On the rear end of a robot joint's rotor, this part loads the brake's wave spring and carries a magnetic encoder ring, turning at up to 6,000 rpm. From the shaft's shoulder, where a 15 mm journal steps down to an M14 × 0.5 end 3.8 mm long with its first 1.3 mm relieved, the brake's outer plate lies 1.3 mm to the front; on it stand the spring, 22 × 28.5 mm and 0.9 mm high when it pushes with up to 180 N, and a 0.2 mm shim. The encoder ring, bore 16 mm and 1.5 mm thick, must end 1.4 mm short of a circuit board 5.5 mm behind the shoulder, over a chosen shim of about 0.3 mm and 22 mm outside; a fixed plate with a 33 mm hole is fitted round the part afterwards, tools reach it only along the axis, and 300 are needed a year.

There are 6.8 mm between brake plate and board, so one piece has to be nut, spring seat and encoder carrier. It is 4.8 mm long, turned and threaded from C45 bar.

A fine thread alone would let the encoder ring wobble. So a short 15.03 mm bore centres the part on the journal, and it tightens against the shoulder. That also makes the spring's height repeatable, with the shim to trim it. The rotor turns both ways, so the thread goes on with threadlocker: a nut that worked loose would unload the brake.

A 21.9 mm spigot centres the spring and stops 0.3 mm short of the brake plate. The flange behind it is 32 mm across, which covers the spring and clears the fixed plate by 0.5 mm. Its rim is milled to a 30 mm hexagon, because a socket can come in along the axis where an open spanner can't.

At the back a 15.96 mm seat leaves a bond gap for the encoder ring, and a 22 mm step carries its shim clear of the hexagon. The steel is blackened.

The part in CadQuery (millimetres):

```python
"""Brake retainer. z runs to the rear, toward the board, and the shaft's shoulder lies at z = 11.5."""

import cadquery as cq

CLOSE = 0.03
BOND = 0.04
JOURNAL = 15
KEY_PLAY = 0.1
SHAFT_END = 14
SUPPORT_THICK = 2
SPACER = 4
STAR_THICK = 1.5
PRESSURE_PLATE = 1
BRAKE_SPRING = (22, 28.5)
BRAKE_SPRING_FITTED = 0.9
BRAKE_SHIM = (22, 30, 0.2)
RING_BORE = 16
RING_THICK = 1.5
RING_SHIM = (16, 22, 0.3)
READER_HEIGHT, READING_GAP = 0.9, 0.5  # no part that faces a ring is taller than its reader
RING_GAP = READER_HEIGHT + READING_GAP
RETAINER = 32
RETAINER_FLATS = 30
STAR_Z = 7.7
FLOOR_Z = 11
JOURNAL_END_Z = 11.5
BRAKE_SPRING_Z = STAR_Z + STAR_THICK + PRESSURE_PLATE
RETAINER_Z = BRAKE_SPRING_Z + BRAKE_SPRING_FITTED + BRAKE_SHIM[2]
BOARD_Z = FLOOR_Z + SUPPORT_THICK + SPACER
MOTOR_RING_Z = BOARD_Z - RING_GAP - RING_THICK
RING_SHIM_Z = MOTOR_RING_Z - RING_SHIM[2]
HEXAGON_END_Z, SHAFT_END_Z = RING_SHIM_Z - 0.2, RING_SHIM_Z + RING_THICK


def brake_retainer_profile(bore=SHAFT_END):
    """A nut, centred on the journal and done up against its end. It centres and loads the wave spring, and carries the motor encoder's ring."""
    pilot, spigot, seat, start = (JOURNAL + CLOSE) / 2, (BRAKE_SPRING[0] - KEY_PLAY) / 2, (RING_BORE - BOND) / 2, BRAKE_SPRING_Z + 0.3
    return [
        (pilot, start + 0.2), (pilot + 0.2, start),
        (spigot, start), (spigot, RETAINER_Z),
        (RETAINER / 2 - 0.3, RETAINER_Z), (RETAINER / 2, RETAINER_Z + 0.3),
        (RETAINER / 2, HEXAGON_END_Z - 0.3), (RETAINER / 2 - 0.3, HEXAGON_END_Z),
        (RING_SHIM[1] / 2, HEXAGON_END_Z), (RING_SHIM[1] / 2, RING_SHIM_Z),
        (seat, RING_SHIM_Z), (seat, SHAFT_END_Z - 0.2), (seat - 0.2, SHAFT_END_Z),
        (bore / 2, SHAFT_END_Z), (bore / 2, JOURNAL_END_Z), (pilot, JOURNAL_END_Z),
    ]


def retainer_hexagon():
    """For a socket spanner, which comes in along the axis."""
    return (
        cq.Workplane("XY")
        .transformed(rotate=(0, 0, 30))
        .polygon(6, RETAINER_FLATS, circumscribed=True)
        .extrude(BOARD_Z)
    )


result = (
    cq.Workplane("XZ")
    .polyline(brake_retainer_profile())
    .close()
    .revolve(360, (0, 0, 0), (0, 1, 0))
    .intersect(retainer_hexagon())
)
```
